A robot's connector box stands in a cell that is hosed down, and its lid needs a seal that meets IP67. The lid is a flat 3 mm steel sheet, screwed down hard onto a milled land. Inside the screws, a step 4 mm deep runs round the box's opening. It measures 244 × 664 mm outside with 23 mm corners, and the opening inside it is 222 × 642 mm with 12 mm corners. Fitters open the lid now and then for service. We need 600 seals a year.

The lid lands on metal, so the gap is always 4 mm and the seal's free thickness alone sets the squeeze. I take closed-cell foam 6 mm thick: (6 − 4) / 6 is a third, enough to take up an uneven sheet without bowing it much between screws.

The frame fills the step, 244 × 664 mm outside and 11 mm wide. It is die-cut in one piece, because a joint at a corner would be the first place to leak. It has no holes: the screws stand outside it, so water that creeps down a thread is still on the wet side. The rounded corners keep the width even all the way round. A flat frame can be replaced by hand when the lid is opened. Whether it holds IP67 is to be tested.

The model, in FreeCAD:

```python
"""Cover gasket."""

import FreeCAD as App
import Part
from FreeCAD import Vector

COVER = (270, 690)
RIM = 24
WINDOW_CORNER = 12
FOAM = 6
LAND = 13
GASKET_CORNER = WINDOW_CORNER + RIM - LAND


def panel(size, r, less=0):
    x, y = size[0] / 2 - less, size[1] / 2 - less
    box = Part.makeBox(2 * x, 2 * y, FOAM, Vector(-x, -y, 0))
    corners = [e for e in box.Edges if e.BoundBox.ZLength > FOAM / 2]
    return box.makeFillet(r, corners)


size = COVER

result = panel(size, GASKET_CORNER, LAND).cut(panel(size, WINDOW_CORNER, RIM))
Part.show(result)
```
